This is the floor of a toy's battery cube, 30,000 a year; it grips a 4 x 4 field of 4.9 x 1.7 mm studs at 8 mm pitch and permanently closes an ABS cover so that no child reaches the cell. From the middle of the underside, the cover's rim sits at 3.2 mm, 31.8 square with 3.9 corners and 1.3 walls; a circuit board's underside lies at 6.9, with two 1.6 mm locating holes at (11, ±12.4), ribs pressing it down at (-6.8, ±13.6) and (13.9, ±6), and plugs pushed in at x = -11.6 within 6 mm of the middle. Two 5 x 3 mm magnets stand at (-12.7, ±12.7) with their feet at 2.8, metal contacts need the two rear corners clear for 6.5 mm each way from 3.2 to 5.9, and the cube gets dropped.

A dropped cube must stay shut around its cell, so I choose polycarbonate for its toughness; it also welds to ABS. It is injection moulded, parted at the top of the floor.

Stud room is 1.8 mm deep, which leaves a 1.4 mm floor. Tubes and thin wall ribs grip the studs by 0.02 mm, and 1.2 mm webs tie the outer tubes to the walls.

On top, a lip 1.2 mm high locates the cover with 0.05 mm a side. Outside it run four ridges, 0.5 wide and 0.3 high, that melt in the ultrasonic weld. Lip and ridges stop short of the contacts' corners.

Six pillars carry the board. Two end in 1.5 mm pegs for its holes, two stand near the cover's ribs so that the board is clamped there, and two flank the plugs to take their push. The pair near the cover's ribs stands at y = ±12.4, where it runs into the lip as the pegs' pillars do: at ±12 it would miss the lip by only 0.05 mm at the foot, and mould steel that thin would soon break. The magnets are glued in 5.1 mm pockets sunk 0.4 mm, which still leaves 1 mm of floor beneath.

The part in build123d (millimetres):

```python
"""Cube base."""

import math
from build123d import *

PITCH = 8
GAP = 0.1  # each face stands back from the grid
PLATE_H = 3.2
STUD_D = 4.9
STUD_GRIP = 0.02  # on the diameter; gripping faces are moulded to 0.01 either way
CLUTCH_D = STUD_D - STUD_GRIP  # the room that ribs and tubes leave for a stud
CLUTCH_RIB = 0.6
WALL = 1.2
TUBE_D = PITCH * math.sqrt(2) - CLUTCH_D
TUBE_BORE = 4.4
UNDER_PIN_D = PITCH - CLUTCH_D
DRAFT = 0.5
LEAD_IN = 0.3
DIRECTOR = (0.5, 0.3)  # width and height of the ridge that an ultrasonic weld melts
CUBE_W = 4 * PITCH - 2 * GAP
CUBE_R = 3.9
COVER_WALL = 1.3
CORNER = 12  # contacts and corner studs
BASE_WEB = 1.2
OUTPUT_X = -11.6
BOARD_T = 1
BOARD_Z = 6.9
BOARD_PEG_D = 1.5
BOARD_PEGS = [(CORNER - 1, side * (CORNER + 0.4)) for side in (-1, 1)]
BOARD_PILLARS = [(-6.8, -12.4), (-6.8, 12.4), (OUTPUT_X, -7), (OUTPUT_X, 7)]  # the first two run into the lip, to leave no thin steel between
PILLAR_D = 2.6
LIP_H = 1.2
MAGNET = (5, 3)  # the right one north up, the left one north down: two cubes draw together with 0.5 N a contact
MAGNET_XY = 12.7
MAGNET_Z = 2.8
CONTACT_H = 2.7
CONTACT_REACH = 2.5  # from the corner stud's axis to each turned-in end
SHELL_WALL = 1.2
SHELL_CLUTCH_H = 1.8
ON_FLOOR = (Align.CENTER, Align.CENTER, Align.MIN)


def level(z):
    return Plane.XY.offset(z)


def facing_down(z):
    return Plane(origin=(0, 0, z), x_dir=(1, 0, 0), z_dir=(0, 0, -1))


def span(studs):
    return studs * PITCH - 2 * GAP


def grid(nx, ny):
    return [((i - (nx - 1) / 2) * PITCH, (j - (ny - 1) / 2) * PITCH) for i in range(nx) for j in range(ny)]


def clutch_room(nx, ny, depth, corner=0):
    """The room under a studded piece: its tubes and the thin ribs on its walls grip the studs below."""
    with BuildPart() as room:
        with BuildSketch() as outline:
            Rectangle(span(nx) - 2 * WALL, span(ny) - 2 * WALL)
            if corner:
                fillet(outline.vertices(), corner)
            with Locations(*[(x, side * (ny * PITCH + CLUTCH_D) / 2) for x, _ in grid(nx, 1) for side in (-1, 1)]):
                Rectangle(CLUTCH_RIB, PITCH, mode=Mode.SUBTRACT)
            with Locations(*[(side * (nx * PITCH + CLUTCH_D) / 2, y) for _, y in grid(1, ny) for side in (-1, 1)]):
                Rectangle(PITCH, CLUTCH_RIB, mode=Mode.SUBTRACT)
            if ny > 1:
                with Locations(*grid(nx - 1, ny - 1)):
                    Circle(TUBE_D / 2, mode=Mode.SUBTRACT)
                    Circle(TUBE_BORE / 2)
            else:
                with Locations(*grid(nx - 1, 1)):
                    Circle(UNDER_PIN_D / 2, mode=Mode.SUBTRACT)
        extrude(amount=depth)
    return room.part


def director(length):
    """An energy director along x, as moulded."""
    with BuildPart() as ridge:
        with BuildSketch(Plane.YZ):
            Polygon((-DIRECTOR[0] / 2, 0), (DIRECTOR[0] / 2, 0), (0, DIRECTOR[1]), align=None)
        extrude(amount=length / 2, both=True)
    return ridge.part


MAGNETS = [(-MAGNET_XY, side * MAGNET_XY) for side in (-1, 1)]


def contact_gaps(z, height):
    """Room for the corner contacts in the cover's skirt and the base's lip."""
    size = 2 * (CUBE_W / 2 - CORNER + CONTACT_REACH + 0.15)
    with BuildPart() as gaps:
        with BuildSketch(level(z)), Locations(*[(-CUBE_W / 2, side * CUBE_W / 2) for side in (-1, 1)]):
            Rectangle(size, size)
        extrude(amount=height, taper=DRAFT)
    return gaps.part


lip = CUBE_W - 2 * COVER_WALL - GAP
with BuildPart() as base:
    with BuildSketch(facing_down(PLATE_H)):
        RectangleRounded(CUBE_W, CUBE_W, CUBE_R)
    extrude(amount=PLATE_H, taper=DRAFT)
    add(clutch_room(4, 4, SHELL_CLUTCH_H, corner=CLUTCH_D / 2 - GAP), mode=Mode.SUBTRACT)
    with BuildSketch(), PolarLocations(PITCH + TUBE_BORE / 2 + LEAD_IN, 4), Locations(*grid(1, 3)):  # webs from the outer tubes to the walls
        Rectangle(CUBE_W / 2 - PITCH - TUBE_BORE / 2 - 2 * LEAD_IN, BASE_WEB, align=(Align.MIN, Align.CENTER))
    extrude(amount=SHELL_CLUTCH_H)
    with BuildSketch(level(PLATE_H)):  # locates the cover
        RectangleRounded(lip, lip, CUBE_R - COVER_WALL)
        RectangleRounded(lip - 2 * SHELL_WALL, lip - 2 * SHELL_WALL, CUBE_R - COVER_WALL - SHELL_WALL, mode=Mode.SUBTRACT)
    extrude(amount=LIP_H)
    add(contact_gaps(PLATE_H, CONTACT_H), mode=Mode.SUBTRACT)
    with Locations(level(PLATE_H)), PolarLocations(CUBE_W / 2 - DIRECTOR[0], 4), Locations(Rot(0, 0, 90)):
        add(director(2 * (CORNER - CONTACT_REACH - LEAD_IN)))
    with Locations(level(PLATE_H)), Locations(*BOARD_PEGS, *BOARD_PILLARS):
        Cone(PILLAR_D / 2, PILLAR_D / 2 - 0.1, BOARD_Z - PLATE_H, align=ON_FLOOR)
    with Locations(level(BOARD_Z)), Locations(*BOARD_PEGS):
        Cylinder(BOARD_PEG_D / 2, BOARD_T + LEAD_IN, align=ON_FLOOR)
    chamfer(base.edges().group_by(Axis.Z)[-1], LEAD_IN)
    with Locations(level(MAGNET_Z)), Locations(*MAGNETS):
        Cylinder(MAGNET[0] / 2 + 0.05, PLATE_H, align=ON_FLOOR, mode=Mode.SUBTRACT)

result = base.part
```
